Design the insulating body that carries a 415 V busbar through the wall of an oil-filled transformer. Depths are from the wall's outer face.
- Busbar: copper, 100 × 20 mm with 3 mm edges and two 12 mm cross holes, 27 mm outside and 7 mm inside. It carries 3,617 A.
- Wall: 6 mm, opening 62 × 142 mm with 21 mm corners, four 9.5 mm studs on 110 × 120 mm.
- A metal frame, 6 mm thick with the same opening, clamps the body from outside.
- Wall gasket: 5 mm nitrile, 10 mm wide, to be squeezed to 4 mm whatever the nuts' torque.
- A second nitrile ring, 5 × 5 mm, seals round the busbar at the oil end, squeezed to 4 mm.
- Gas pressure 75 kPa; impulse level 30 kV.
- 800 a year.

Epoxy cast under vacuum round the busbar gives insulation, seal seat and mechanical grip in one piece, and 800 a year pay for a mould. Resin fills the bar's two cross holes and keys it even if the bond lets go.

The body is 60 × 140 mm, 1 mm clear of the opening all round, with 20 mm of resin beside the bar. It reaches 50 mm out, so the surface path from bar to clamp frame is over 40 mm, and 38 mm in.

A flange of 96 × 176 mm, 14 mm thick, passes between the studs. Its 3 mm rim stands 4 mm proud and lands on the wall, so the rim sets the gasket's squeeze, not the fitter. A slide in the mould forms this undercut seat.

At the oil end a recess 8 mm deep leaves 4 mm round the bar for the second ring, which stops oil creeping along the copper.

CAD program (build123d, mm):

```python
"""LV bushing. Cast round the spade and through its key holes; the recess at its oil end takes the spade's seal."""

from build123d import *

GASKET_T = 4
NEMA = 44.45
NEMA_HOLE = 14.3
BUSHING_FLANGE_T = 14
BUSHING_NECK = 50
GASKET_STOP = 3
LV_BODY = (60, 140)
LV_FLANGE = (96, 176)
LV_BODY_R = 20
LV_FLANGE_R = 38
LV_SHANK_L = 38
SPADE_T, SPADE_R, SPADE_OUT, SPADE_IN, SPADE_FIRST, SPADE_PAD = 20, 3, 360, 135, 90, 90
SPADE_PADS = [(-SPADE_FIRST - 2.5 * NEMA, 6), (SPADE_PAD, 2)]  # middle, and columns of holes
SPADE_KEYS, SPADE_KEY_D, SPADE_SEAL_DEPTH = (-27, 7), 12, 8  # cross holes that the resin fills, and the recess of the seal
BAR_W = 100


def nema_places(y, columns=2):
    """NEMA pad: (y, z) of two rows of holes through a bar that stands on edge along y."""
    return [(y + (k - (columns - 1) / 2) * NEMA, s * NEMA / 2) for k in range(columns) for s in (-1, 1)]


def nema_holes(y, columns=2):
    with BuildSketch(Plane.YZ) as sketch:
        with Locations(*nema_places(y, columns)):
            Circle(NEMA_HOLE / 2)
    return sketch.sketch


def make_lv_spade():
    """Along y, with y = 0 on the tank's outer face: a twelve-hole NEMA pad outside, a four-hole one under oil; in the resin it is bare and blasted."""
    with BuildPart() as p:
        with BuildSketch(Plane.XZ.offset(-SPADE_IN)):
            RectangleRounded(SPADE_T, BAR_W, SPADE_R)
        extrude(amount=SPADE_IN + SPADE_OUT)
        for pad in SPADE_PADS:
            extrude(nema_holes(*pad), SPADE_T, both=True, mode=Mode.SUBTRACT)
        with Locations(*[Plane.YZ.shift_origin((0, y, 0)) for y in SPADE_KEYS]):
            Hole(SPADE_KEY_D / 2)
    return p.part


spade = Rot(-90, 0, 0) * make_lv_spade()
with BuildPart() as p:
    with BuildSketch(Plane.XY.offset(-LV_SHANK_L)):
        RectangleRounded(*LV_BODY, LV_BODY_R)
    extrude(amount=LV_SHANK_L + BUSHING_NECK)
    fillet(p.faces().filter_by(Plane.XY).edges(), 4)
    with BuildSketch(Plane.XY.offset(GASKET_T)):
        RectangleRounded(*LV_FLANGE, LV_FLANGE_R)
    extrude(amount=BUSHING_FLANGE_T)
    with BuildSketch():
        RectangleRounded(*LV_FLANGE, LV_FLANGE_R)
        offset(amount=-GASKET_STOP, mode=Mode.SUBTRACT)
    extrude(amount=GASKET_T)
    with BuildSketch(Plane.XY.offset(-LV_SHANK_L)):
        RectangleRounded(SPADE_T + 2 * GASKET_T, BAR_W + 2 * GASKET_T, SPADE_R + GASKET_T)
    extrude(amount=SPADE_SEAL_DEPTH, mode=Mode.SUBTRACT)
    add(spade, mode=Mode.SUBTRACT)

result = p.part
```
